A servo rotor turning at 2500 rpm needs somewhere to add balancing putty at each end, and its core needs an end stop there. The datum is the core's end face. The steel shaft is 21.97 mm across, and at the front its collar leaves exactly 3 mm for this piece. Pegs on a 32 mm circle, 1 mm across, may stand 0.25 proud of the core. Magnets outside 38 mm diameter end 0.1 below its face; they must not be touched or magnetically bridged. The finished rotor passes through a 46 mm bore. The piece must stay fixed up to 110 °C without a key or screw. Two go into each motor, so 40,000 a year.

Steel would bridge the magnets' ends, so the ring is brass, which also turns quickly from tube. Brass grows more than the steel shaft: 22 x 9e-6 x 90 = 0.018 mm at 110 °C. The bore is therefore 21.92 mm, about 0.05 mm tight when cold, and the ring is shrunk on warm.

It is 3 mm thick, to fill the space at the collar. Only a 29 mm hub bears on the core. Outside that, the face is set back 0.4 mm, which clears the pegs by 0.15 and the magnets by 0.5.

At 43 mm across it passes the 46 mm bore with room to spare, and puts the putty far out, where a little of it does most. Eight 3 mm holes on a 35 mm circle hold the putty by its sides, so it is not thrown off at speed.

CAD program (FreeCAD, mm):

```python
"""Balance ring. Its holes take the balancing putty.

Origin in the outer face, away from the core; the hub meets the core's end face at z = 3.
"""

import FreeCAD as App
import Part
from FreeCAD import Vector

POLES = 8
CORE_BORE = 22
BALANCE_BORE = CORE_BORE - 0.08                 # shrunk on
BALANCE_D, BALANCE_T, BALANCE_EDGE, BALANCE_HOLE, BALANCE_PCD = 43, 3, 0.3, 3, 35
BALANCE_HUB_D, BALANCE_RELIEF = 29, 0.4         # only the hub bears on the core; the rest stands clear of magnets and pegs


def turned(points):
    """A solid of revolution about z, from (diameter, z) corners."""
    corners = [Vector(d / 2, 0, z) for d, z in points]
    profile = Part.Face(Part.makePolygon(corners + corners[:1]))
    return profile.revolve(Vector(0, 0, 0), Vector(0, 0, 1), 360)


rim_top = BALANCE_T - BALANCE_RELIEF
ring = turned([
    (BALANCE_BORE + 2 * BALANCE_EDGE, 0),
    (BALANCE_D - 2 * BALANCE_EDGE, 0),
    (BALANCE_D, BALANCE_EDGE),
    (BALANCE_D, rim_top - BALANCE_EDGE),
    (BALANCE_D - 2 * BALANCE_EDGE, rim_top),
    (BALANCE_HUB_D + 2 * BALANCE_RELIEF, rim_top),
    (BALANCE_HUB_D, BALANCE_T),
    (BALANCE_BORE + 2 * BALANCE_EDGE, BALANCE_T),
    (BALANCE_BORE, BALANCE_T - BALANCE_EDGE),
    (BALANCE_BORE, BALANCE_EDGE),
])

hole = Part.makeCylinder(BALANCE_HOLE / 2, BALANCE_T, Vector(BALANCE_PCD / 2, 0, 0))
ring = ring.cut([hole.rotated(Vector(0, 0, 0), Vector(0, 0, 1), i * 360 / POLES) for i in range(POLES)])

result = ring
Part.show(result)
```
